- Pivot for the link that limits how far a robot's lid opens. One is fixed to the lid, the other to the body.
- The link is a plastic strip, 3 mm thick. It turns on one bush in a 10.4 mm hole and slides along the other in a slot 10.4 mm wide.
- Both bushes stand on the flat face of a 20 mm rail with a 6.2 mm T-slot that takes M5 nuts.
- The link must stay free when the bush is tight, and must not slip off.
- A hand pulling 50 N at the edge of the open lid loads the link with about 0.25 kN.
- In sight, indoors, wiped with cleaners.
- Forty a year.

A bare screw would either pinch the link or work loose, and its thread would saw into the plastic. A shouldered bush is clamped hard against the rail and leaves the link free.

The neck is 10 mm in diameter, so the link has 0.4 mm of play. It is 3.4 mm long, 0.4 more than the link's thickness. A 16 mm flange, 1.6 mm thick, overlaps the slot by 2.8 mm a side and keeps the link on. The total of 5 mm lets an M5 × 10 screw reach 5 mm into the rail.

At 0.25 kN the link bears on 10 × 3 mm with about 8 MPa, which a hard plastic stands. Stainless 303 resists cleaners without plating and turns well from bar. The bore is 5.5 mm, and a 0.3 mm chamfer helps the link on.

CAD program (build123d, mm):

```python
"""Stay bush."""

from build123d import *

CLEAR = {3: 3.4, 4: 4.5, 5: 5.5, 6: 6.6, 8: 9}
STAY_THICK = 3
STAY_BUSH, STAY_FLANGE, STAY_BUSH_LENGTH = 10, 16, 5


def turned(points):
    """A half section (radius, z), to revolve about z."""
    with BuildSketch(Plane.XZ) as shape:
        with BuildLine():
            Polyline(*points, close=True)
        make_face()
    return shape.sketch


def bush_section():
    neck = STAY_THICK + 0.4
    return [(STAY_BUSH / 2 - 0.3, 0), (STAY_BUSH / 2, 0.3), (STAY_BUSH / 2, neck), (STAY_FLANGE / 2, neck), (STAY_FLANGE / 2, STAY_BUSH_LENGTH)]


with BuildPart() as part:
    revolve(turned([(CLEAR[5] / 2, 0), *bush_section(), (CLEAR[5] / 2, STAY_BUSH_LENGTH)]), Axis.Z)

result = part.part
```
